The rear end of a robot's swinging arm needs a journal. Requirements, with lengths from the arm's rear face:

- The arm's face has a 40 mm register bore, eleven 8.5 mm holes on a 63 mm circle and a 6 mm hole in the twelfth place, for a 16 mm long dowel that is pressed into this part first.
- M8 screws come through those holes from inside the arm. They also clamp the arm's torque-carrying joint, with about 25 kN each, and nothing behind this part can take a nut.
- A sealed 6205 bearing (25 x 52 x 15 mm, inner ring 33.6 mm outside) starts at 19 mm. It must be held on the shaft both ways.
- The bearing's fixed housing begins at 17 mm and is closed at 43 mm.
- Radial load: 0.6 kN in work, 3.6 kN when the arm hits its stop.
- 120 a year, for dry indoor use.

This part is a journal and a nut plate in one, and the second job decides the material. Eleven M8 threads at 25 kN each want steel, so it is turned from 42CrMo4, with an 80 mm flange 15 mm thick and tapped right through. That leaves 2 mm to the bearing's housing.

A 39.96 mm spigot, 6 mm long, centres it in the arm. The dowel, pressed 8 mm deep into the flange, lines up the threads.

Past the flange, a 32 mm step, 4 mm long, brings the bearing to its place. It is smaller than the 33.6 mm inner ring, so it touches nothing that stands still. The journal is ground to 25.01 mm for a light press fit, and a circlip groove behind the bearing holds it.

At 3.6 kN the journal bends at under 20 MPa. The shaft ends at 39.3 mm, clear of the housing's floor. Blackening protects the steel.

The model, in FreeCAD:

```python
"""Stub shaft. Carries the arm's rear end"""

import math
import FreeCAD as App
import Part
from FreeCAD import Vector

LEAD = 0.5  # lead-in chamfers
PILOT_PLAY = 0.04
SEAT_PRESS = 0.02  # half of it is the journal's press in the bearing, k5
CLOCK_D, CLOCK_L = 6, 16  # the dowels that clock the parts on a shoulder axis
DOWEL_ROOM = 1
CLOCK_DEPTH = CLOCK_L / 2 + DOWEL_ROOM
OUT_D = 80
OUT_PCD = 63
OUT_PLACES = 12
OUT_PILOT = 40
DISC_PILOT_L = 6
REAR_BEARING = (25, 33.6, 52, 15)  # 6205: bore, inner ring, outside, width
STUB_T, STUB_STEP, STUB_STEP_D, STUB_END = 15, 4, 32, 4
JOURNAL_D = REAR_BEARING[0] + SEAT_PRESS / 2
STUB_GROOVE_D = 23.9
CLIP_GROOVE_W = 1.3


def ring(diameter, count, start=0):
    """The points of a bolt circle."""
    turns = [math.radians(start + 360 * k / count) for k in range(count)]
    return [(diameter / 2 * math.cos(a), diameter / 2 * math.sin(a)) for a in turns]


def level(points, z):
    return [Vector(x, y, z) for x, y in points]


def turned(*corners):
    """A lathe section about z through corners (diameter, z), or (diameter, z, chamfer)."""
    points = [Vector(c[0] / 2, 0, c[1]) for c in corners]
    section = []
    for k, c in enumerate(corners):
        p = points[k]
        if len(c) == 3:
            before = points[k - 1] - p
            after = points[(k + 1) % len(points)] - p
            section.append(p + before * (c[2] / before.Length))
            section.append(p + after * (c[2] / after.Length))
        else:
            section.append(p)
    return Part.Face(Part.makePolygon(section + section[:1]))


def hole(points, out, diameter, depth):
    """Holes from a face that looks along out."""
    return [Part.makeCylinder(diameter / 2, depth, p, -out) for p in points]


Z = Vector(0, 0, 1)
OUT_DOWEL, *OUT_HOLES = ring(OUT_PCD, OUT_PLACES, 180)

pilot, journal, seat = OUT_PILOT - PILOT_PLAY, JOURNAL_D, STUB_T + STUB_STEP
groove = seat + REAR_BEARING[3]
end = groove + CLIP_GROOVE_W + STUB_END
section = turned((0, -DISC_PILOT_L), (pilot, -DISC_PILOT_L, LEAD), (pilot, 0), (OUT_D, 0, LEAD), (OUT_D, STUB_T, LEAD), (STUB_STEP_D, STUB_T),
                 (STUB_STEP_D, seat), (journal, seat), (journal, groove), (STUB_GROOVE_D, groove), (STUB_GROOVE_D, groove + CLIP_GROOVE_W),
                 (journal, groove + CLIP_GROOVE_W), (journal, end, 1), (0, end))
stub = section.revolve(Vector(0, 0, 0), Z, 360)
stub = stub.cut(hole(level(OUT_HOLES, STUB_T), Z, 8, STUB_T))
stub = stub.cut(hole(level([OUT_DOWEL], 0), -Z, CLOCK_D, CLOCK_DEPTH))

result = stub
Part.show(result)
```
